Three cable bushings leave a gas tank through a wall only 3 mm thick. They need a flat, stiff and gas-tight seat there. The datum is the wall's outer face at the middle bushing's axis.

- Bushings at x = −125, 0 and 125. Each has a flange 100 mm across and 10 mm thick, whose rear face lies in the wall's outer plane. A 61 mm neck goes on into the tank.
- A face O-ring lies in the flange's rear, in a groove from 72.6 to 82 mm in diameter.
- One 4 mm plate in front clamps all three flanges with eight M8 × 16 screws, at x = ±62.5 and ±174, z = ±46.
- The wall's opening is 366.4 × 110.4 mm, with 8 mm corners.
- Gas at 0.4 bar inside, sealed for 30 years; no screw hole may become a leak.
- 800 needed a year.

Sealing decides the shape: the O-rings want one machined plane that welding can't pull far out of true. I mill the seat from 304 plate, the same steel as the tank, from both sides.

The rear part, 366 × 110 × 11 mm, drops into the wall's opening. A rim 3 mm wider all round rests on the wall, sets the depth and takes the weld from outside.

Each flange sits in a pocket 100.5 mm across and 9.8 mm deep. The flange therefore stands 0.2 mm proud, and the clamping plate presses on flanges and not on the seat. The 62 mm holes pass the necks and leave a broad land under the O-rings.

The seat is 20.8 mm thick in all. The M8 threads are 14 mm deep and their core holes 17 mm, which leaves 3.8 mm behind the full diameter. The drill's point takes another 2 mm, so 1.8 mm of solid steel remains between each hole and the gas. Over a hole of 6.8 mm that is ample for 0.4 bar.

CAD program (FreeCAD, mm):

```python
"""Bushing seat. Machined plate, welded into the wall, so that no tapped hole reaches the gas"""

import math
import FreeCAD as App
import Part
from FreeCAD import Vector

SIDES = (-1, 1)
FLOAT = 0.2
BUSHING_PITCH = 125
BUSHING_FLANGE = 10
BUSHING_XS = [BUSHING_PITCH * n for n in (1, 0, -1)]
BUSHING_SCREWS = [(x, s * 46) for s in SIDES for x in (-174, -62.5, 62.5, 174)]
SEAT_W, SEAT_H, SEAT_T, SEAT_POCKET, SEAT_HOLE = 366, 110, 11, 100.5, 62
SEAT_FACE = FLOAT - BUSHING_FLANGE  # the flanges stand proud of it, so that the plate clamps them


def plate(start, end, width, height, radius):
    """A plate from y = start to end, centred on the y axis, with rounded corners."""
    block = Part.makeBox(width, end - start, height, Vector(-width / 2, start, -height / 2))
    corners = [e for e in block.Edges if e.BoundBox.YLength > (end - start) / 2]
    return block.makeFillet(radius, corners)


def discs(start, end, diameter, *spots):
    """Cylinders from y = start to end at spots (x, z)."""
    return [Part.makeCylinder(diameter / 2, end - start, Vector(x, start, z), Vector(0, 1, 0)) for x, z in spots]


def tap(shape, start, end, size, *spots):
    """Blind threads from start to end; the core hole goes two pitches further."""
    shape = shape.cut(discs(start, end + math.ceil(2 * COARSE[size]), TAP_DRILL[size], *spots))
    return shape.cut(discs(start, end, size, *spots))


G_QUARTER = 13.16  # ISO 228
COARSE = {4: 0.7, 5: 0.8, 6: 1, 8: 1.25, 10: 1.5, 12: 1.75, 16: 2, G_QUARTER: 1.337}
TAP_DRILL = {4: 3.3, 5: 4.2, 6: 5, 8: 6.8, 10: 8.5, 12: 10.2, 16: 14, G_QUARTER: 11.8}

seat = plate(SEAT_FACE, 0, SEAT_W + 6, SEAT_H + 6, 8)
seat = seat.fuse(plate(0, SEAT_T, SEAT_W, SEAT_H, 8)).removeSplitter()
seat = seat.cut(discs(SEAT_FACE, 0, SEAT_POCKET, *[(x, 0) for x in BUSHING_XS]))
seat = seat.cut(discs(0, SEAT_T, SEAT_HOLE, *[(x, 0) for x in BUSHING_XS]))
seat = tap(seat, SEAT_FACE, SEAT_FACE + 14, 8, *BUSHING_SCREWS)

result = seat
Part.show(result)
```
